Design the deck of a six-armed drone's hub. From the centre, x right, y rear, arms every 60 degrees from +x:

- Arm roots: M5 at 205 and 334 mm out, 24 mm either side.
- Side walls between arms, 305 mm out: M5, 82 mm either side.
- Battery sockets at (±172, 70): bodies 43 x 21 mm, M3 screws 33 mm either side in x.
- Lead grommet for a 30 mm hole at (0, -72).
- M3 screws for electronics: (±60, -104), (±60, -182), (40, -218), (40, -286), (±20, -116), (±20, -184); for their cover: (±97, -80), (±90, -250).
- Hatch, 262 x 164 mm, centred at (0, 47): M3 at 126 mm either side, y = -7, 47, 101, and 77 mm fore and aft, x = 0, ±84.

Hands must reach cable screws at (±110, 55). Each arm pushes inward with 3.3 kN. Rain falls on it. Fifty yearly.

This deck is a compression plate with many things screwed to it, so I use flat 3 mm 6061-T6, laser-cut and then anodised. The outline is a hexagon trimmed to 696 mm across the arms, which leaves 14 mm beyond the outermost arm screws.

The hatch opening is 240 x 142 mm with 15 mm corners. It reaches past the cable screws and leaves an 11 mm rim for the hatch to seal on. It also cuts the direct path between each two opposite arms. All six push at once: the arm at one side gives 3.3 kN and its two neighbours half of that each, so 6.6 kN goes round the opening, through 198 mm of plate behind and 292 mm ahead, less the 30 mm grommet hole. That is under 5 MPa on average. Square to the other arms, a slanting line across the opening leaves only 365 mm of plate, at about 6 MPa.

Most of the small screws cannot have nuts, because the hub is closed below them. I tap thirty M3 threads straight into the sheet; 3 mm gives six turns, enough for light units. The sockets get 44 x 22 mm windows, with 0.5 mm of play all round.

The part in CadQuery (millimetres):

```python
"""Top plate."""

import math
import cadquery as cq

ARMS = 6
SHEET = 3.04  # the plate's thickness
CLEAR = {3: 3.4, 4: 4.5, 5: 5.5, 6: 6.6, 8: 9}  # clearance holes
ROOT_STATIONS = (205, 334)
ROOT_SCREW_Y = 24
HUB_R, HUB_CORNER = 365, 348
PANEL_R = 305
RIB_PITCH = 41
GROMMET_HOLE = 30
DECK_WAY = (0, -72)
HATCH_Y, HATCH_WAY, HATCH, HATCH_EDGE, HATCH_PITCH = 47, (240, 142), (262, 164), 5, (84, 54)  # centre, opening, hatch, and its screws' edge distance and pitch
COVER_SCREWS = [(side * x, y) for side in (-1, 1) for x, y in ((97, -80), (90, -250))]
AUTOPILOT_AT = (0, -150)
DAMPER_GRID = (40, 68)
EAR_L = 8
MODULE_X, MODULE_Y, MODULE = 60, -143, (40, 70, 20)
RADIO_AT, RADIO = (40, -252), (50, 60, 16)
INLET_AT = (172, 70)
INLET_CUTOUT = (44, 22)
INLET_SCREWS = 66
BOTH = (1, -1)


def polar(r, angle):
    return r * math.cos(math.radians(angle)), r * math.sin(math.radians(angle))


def around(points):
    """Those points of the first arm's sector, in all six."""
    return [(x * c - y * s, x * s + y * c) for c, s in (polar(1, 60 * k) for k in range(ARMS)) for x, y in points]


ROOT_HOLES = around([(r, side * ROOT_SCREW_Y) for r in ROOT_STATIONS for side in BOTH])
PANEL_HOLES = [(y, -x) for x, y in around([(PANEL_R, side * 2 * RIB_PITCH) for side in BOTH])]
MODULE_SCREWS = [(side * MODULE_X, MODULE_Y + end * (MODULE[1] + EAR_L) / 2) for side in BOTH for end in BOTH]
RADIO_SCREWS = [(RADIO_AT[0], RADIO_AT[1] + end * (RADIO[1] + EAR_L) / 2) for end in BOTH]
HATCH_HOLES = [(side * (HATCH[0] / 2 - HATCH_EDGE), k * HATCH_PITCH[1]) for side in BOTH for k in (-1, 0, 1)] + [(k * HATCH_PITCH[0], side * (HATCH[1] / 2 - HATCH_EDGE)) for side in BOTH for k in (-1, 0, 1)]
HATCH_SCREWS = [(x, HATCH_Y + y) for x, y in HATCH_HOLES]
DAMPER_HOLES = [(AUTOPILOT_AT[0] + a * DAMPER_GRID[0] / 2, AUTOPILOT_AT[1] + b * DAMPER_GRID[1] / 2) for a in BOTH for b in BOTH]
INLET_HOLES = [(side * INLET_AT[0] + end * INLET_SCREWS / 2, INLET_AT[1]) for side in BOTH for end in BOTH]
DECK_THREADS = INLET_HOLES + MODULE_SCREWS + RADIO_SCREWS + HATCH_SCREWS + COVER_SCREWS + DAMPER_HOLES


def hub_outline():
    """The hexagon's corners, cut off square to the arms."""
    half = (HUB_R - HUB_CORNER) * math.tan(math.radians(60))
    return around([(HUB_CORNER, -half), (HUB_CORNER, half)])


inlets = (
    cq.Workplane("XY")
    .pushPoints([(side * INLET_AT[0], INLET_AT[1]) for side in BOTH])
    .rect(*INLET_CUTOUT)
    .extrude(SHEET)
    .edges("|Z")
    .fillet(3)
)
hatch_way = (
    cq.Workplane("XY")
    .center(0, HATCH_Y)
    .rect(*HATCH_WAY)
    .extrude(SHEET)
    .edges("|Z")
    .fillet(15)
)

plate = (
    cq.Workplane("XY")
    .polyline(hub_outline())
    .close()
    .extrude(SHEET)
    .edges("|Z")
    .fillet(10)
    .faces(">Z")
    .workplane(origin=(0, 0, SHEET))
    .pushPoints(ROOT_HOLES + PANEL_HOLES)
    .hole(CLEAR[5])
    .pushPoints([DECK_WAY])
    .hole(GROMMET_HOLE)
    .pushPoints(DECK_THREADS)
    .hole(3)  # M3
    .cut(inlets)
    .cut(hatch_way)
)

result = plate
```
